Each bottom corner of a mobile robot needs a bumper block; in two of the four it also seats a safety scanner. One design must serve all four corners: 400 a year.

Datum: the body's outer corner, on top of the 6 mm chassis plate; x and y run inward along the two sides.
- The neighbouring metal strips end 68.5 mm from the corner, with their faces 2 mm inside the datum lines and their tops 53 mm above the plate.
- The plate has 4.5 mm holes at (58, 58) and (30, 30) for the block, and at (31, 59) and (59, 31) for the scanner, all screwed from below.
- The scanner is 52 mm square, centred at (45, 45), with two M4 threads 8 mm deep. Its window starts 44 mm above its underside and must begin 50 to 54 mm above the plate.

It gets bumped by trolleys and splashed with coolant.

Four hundred identical blocks a year repay one simple mould, so this is black ABS, injection moulded, with nothing to paint when it gets scratched.

It is an open-topped shell with 3.5 mm walls and floor, 53 mm high to match the strips. In plan the corner has a 42 mm radius, and the outer faces have 1° of draft. The mould parts 3 mm under the top edge. The two open sides lean 3° either way from there, so the mould halves meet on a slope instead of rubbing.

Four bosses bring the floor up to 8 mm. That puts the scanner's window at 8 + 44 = 52 mm. Two bosses have 2.7 mm cored holes for 3.5 mm thread-forming screws: a 13 mm screw passes the 6 mm plate and bites 7 mm. The other two have 4.5 mm holes, so the scanner's screws clamp it through the block to the plate.

The part in build123d (millimetres):

```python
"""Lower corner."""

from functools import cache
from build123d import *

CLEAR = {2.5: 2.9, 3: 3.4, 4: 4.5, 5: 5.5, 6: 6.6, 8: 9, 10: 11}
PILOT = 2.7  # for 3.5 thread-forming screws in plastics
CORNER = 68
CORNER_R = 42
CHASSIS_Z = 42
SLOT_LOW = 95
CORNER_WALL = 3.5
CORNER_EDGE = 3
SHUT_OFF = 3  # lean of a lower block's open sides, along which the mould's halves meet
CORNER_LOW_SCREWS = [(-58, -58), (-30, -30)]  # from the corner
SCANNER_SCREWS = [(-31, -59), (-59, -31)]
CORNER_FLOOR = 8


def spots(points, z=0, down=False):
    return [Pos(x, y, z) * Rot(180 * down, 0, 0) for x, y in points]


def outline(points, plane=Plane.XY):
    """A polygon whose corners (u, v, radius) are rounded."""
    area = sum(a[0] * b[1] - a[1] * b[0] for a, b in zip(points, points[1:] + points[:1]))
    with BuildSketch(plane) as shape:
        Polygon(*[p[:2] for p in (points if area > 0 else points[::-1])], align=None)
        for u, v, radius in (p for p in points if len(p) > 2):
            fillet(shape.vertices().sort_by_distance((u, v, 0))[0], radius)
    return shape.sketch


def rounded_plate(w, h, r, plane=Plane.XY):
    with BuildSketch(plane) as shape:
        RectangleRounded(w, h, r)
    return shape.sketch


LOWER_CORNER_H = SLOT_LOW - CHASSIS_Z
LOWER_PARTING = LOWER_CORNER_H - CORNER_EDGE


def corner_body(inset):
    """A drafted block that is rounded in plan at the origin's corner and runs on toward -x and -y."""
    with BuildPart() as body:
        extrude(rounded_plate(300, 300, CORNER_R - inset, Plane((-150 - inset, -150 - inset, LOWER_CORNER_H))), inset - LOWER_CORNER_H, taper=1)
        fillet(body.edges().group_by(Axis.Z)[0], 7 - inset)
        if not inset:
            fillet(body.edges().group_by(Axis.Z)[-1], CORNER_EDGE)
    return body.part


def lower_corner_solid():
    with BuildPart() as solid:
        plan = outline([(-CORNER, -CORNER), (9, -CORNER), (9, 9), (-CORNER, 9)], Plane.XY.offset(LOWER_PARTING))
        for height in (CORNER_EDGE, -LOWER_PARTING):
            extrude(plan, height, taper=SHUT_OFF)
        add(corner_body(0), mode=Mode.INTERSECT)
    return solid.part


@cache
def make_lower_corner():
    """The origin is the base's corner, on the chassis plate."""
    with BuildPart() as corner:
        add(lower_corner_solid())
        add(corner_body(CORNER_WALL), mode=Mode.SUBTRACT)
        with Locations(*spots(CORNER_LOW_SCREWS + SCANNER_SCREWS, CORNER_WALL)):
            Cone(4.5, 4.3, CORNER_FLOOR - CORNER_WALL, align=(Align.CENTER, Align.CENTER, Align.MIN))
        for places, d in ((CORNER_LOW_SCREWS, PILOT), (SCANNER_SCREWS, CLEAR[4])):  # cored, with draft
            with Locations(*places):
                Cone(d / 2, d / 2 + 0.1, CORNER_FLOOR, align=(Align.CENTER, Align.CENTER, Align.MIN), mode=Mode.SUBTRACT)
    return corner.part


result = make_lower_corner()
```
